Each stator tooth of a 600 V servo motor needs a cover on both ends, to keep the coil off the steel and to shape it while it is wound. One design serves all 24 places, so 96,000 a year.

Measure radially from the shaft axis, and axially from the end of the stack. The tooth is 9.5 mm wide between its shoe at 35 mm radius and the yoke at 51 mm. Teeth are 30° apart. Paper 0.25 mm thick already lines the slots, and the cover must lap over it. The coil has 30 turns of 1.12 mm wire; its end stands 9.5 mm high near the yoke and falls to about 6 mm near the shoe. At one end of the motor a circuit board rests on the covers, 11 mm above the stack. The winding may reach 130 °C. The cover is pushed on along the shaft.

It's a small bobbin end: a saddle over the tooth, with a wall at each side of the coil. PBT with 30% glass, V0 grade, is moulded at this number and stands 130 °C.

Two skirts, 1.3 mm thick at the root, reach 8 mm into the slots over the paper. They stand 0.3 mm off each flank, which is the paper and 0.05 mm of play. The saddle is 2 mm thick, and its edges are rounded to 1.5 mm so that the wire isn't bent over a corner.

The inner wall is 8 mm high, above the coil's 6 mm there. The outer one is 11 mm, which clears the 9.5 mm coil end and carries the board. It is 25.6 mm wide, which leaves about 0.8 mm to the next cover. Skirts and walls have half a degree of draft along the mould's pull.

CAD program (build123d, mm):

```python
"""Tooth insulator. Covers one end of a tooth, and laps over the slot liners on both its flanks. X is radial; the stack's end is at z = 0."""

from build123d import *

TOOTH_W = 9.5
SHOE_AT = 35
YOKE_AT = 51
SLOT_R = 0.4
PAPER_T = 0.25
LINER_T, LINER_PLAY, LINER_DRAFT = 1.3, PAPER_T + 0.05, 0.5
LINER_L = 8  # the insulator's skirts lap so far over the paper
CAP_T, CAP_R = 2, 1.5
OUTER_WALL_W, OUTER_WALL_H = 25.6, 11
INNER_WALL_W, INNER_WALL_H = 16, 8
COIL_FROM, COIL_TO = SHOE_AT + LINER_PLAY + LINER_T, YOKE_AT - LINER_PLAY - LINER_T
COIL_CORE_W = TOOTH_W + 2 * (LINER_PLAY + LINER_T)

inner, outer, flank = SHOE_AT + LINER_PLAY, YOKE_AT - LINER_PLAY, TOOTH_W / 2 + LINER_PLAY
with BuildPart() as insulator:
    with BuildSketch():
        with BuildLine():
            Polyline((inner, flank), (outer, flank), (outer, OUTER_WALL_W / 2), (COIL_TO, OUTER_WALL_W / 2), (COIL_TO, COIL_CORE_W / 2),
                     (COIL_FROM, COIL_CORE_W / 2), (COIL_FROM, INNER_WALL_W / 2), (inner, INNER_WALL_W / 2), close=True)
        liner = make_face()
        fillet(liner.vertices().group_by(Axis.Y)[0], SLOT_R)
        mirror(about=Plane.XZ)
    extrude(amount=-LINER_L, taper=LINER_DRAFT)
    with BuildSketch(Plane.YZ.offset(COIL_FROM - LINER_T / 2)) as cap:
        Rectangle(COIL_CORE_W, CAP_T, align=(Align.CENTER, Align.MIN))
        fillet(cap.vertices().group_by(Axis.Y)[-1], CAP_R)
    extrude(amount=COIL_TO - COIL_FROM + LINER_T)
    for at, width, height in ((inner, INNER_WALL_W, INNER_WALL_H), (COIL_TO, OUTER_WALL_W, OUTER_WALL_H)):
        with BuildSketch():
            with Locations((at + LINER_T / 2, 0)):
                Rectangle(LINER_T, width)
        extrude(amount=height, taper=LINER_DRAFT)

result = insulator.part
```
